An upright actuator rolls the leg section of a treatment table. Its lower end stands on this arm, which reaches out from a vertical post. Measure from the post's axis, and down from the underside of the sleeve above.

Requirements:
- Sleeve above: 52 mm outside, 40.1 mm bore, welded to the arm.
- Post: 39.95 mm round down to 18 mm below the sleeve, then stepped to M24. A collar with a 48 mm face presses up from below and must clamp the arm, not the step.
- Actuator: its ball centre lies 123 mm out and 7 mm down; the eye round it is 30 mm across.
- Two ears, each 6 mm thick and 32.4 mm apart, straddle the ball. They reach from 73 to 137 mm out and are welded to the arm's flanks.
- Load: 4,000 N at the ball, up or down.
- Volume: 60 a year.

Bending decides this piece. The ears set the bar's width at 32.4 mm, so thickness and steel are what remain to choose.

A 20 mm plate stands 2 mm below the post's step, so the collar clamps it. Where the bar leaves the round end, about 30 mm from the axis, the moment is 4,000 N × 93 mm = 372 Nm. The section modulus is 32.4 × 20² / 6 = 2,160 mm³, which gives 172 MPa. S235 would leave a factor of only 1.3; S355 leaves 2.

The round end is 68 mm across. That leaves a ledge of 8 mm round the sleeve for the weld, which takes the moment over before the hole weakens the plate.

The hole is 40.5 mm. It only has to drop over the post, because the sleeve's bore does the centring, so a laser-cut edge is good enough. The bar stops at 101 mm, 7 mm short of the actuator's eye, and laps the ears by 28 mm.

The part in build123d (millimetres):

```python
"""Roll arm, along X from the post's axis. Its underside lies on z = 0, and the sleeve stands on its top, at z = 20.

POST_X, SLEEVE_Z, ARM_Z and ROLL_LOW are places in the whole table, with heights from the floor.
"""

import math
from functools import cache
from build123d import *

POST_X, POST_D = -160, 40
SLEEVE_Z = 400
ARM_Z = 380
ROLL_LOW = (-224, -105, 393)
EAR_GAP = 32.4
HIGH = (Align.CENTER, Align.CENTER, Align.MAX)


def holes(d, places, depth=None):
    """Holes in the piece that is being built: through it, or so deep below each place."""
    with Locations(*places):
        if depth:
            Cylinder(d / 2, depth, align=HIGH, mode=Mode.SUBTRACT)
        else:
            Hole(d / 2)


ARM_REACH = math.hypot(ROLL_LOW[0] - POST_X, ROLL_LOW[1])


@cache
def make_roll_arm():
    with BuildPart() as piece:
        with BuildSketch():
            Circle(34)
            Rectangle(ARM_REACH - 22, EAR_GAP, align=(Align.MIN, Align.CENTER))
        extrude(amount=SLEEVE_Z - ARM_Z)
        holes(POST_D + 0.5, [(0, 0)])
    return piece.part


result = make_roll_arm()
```
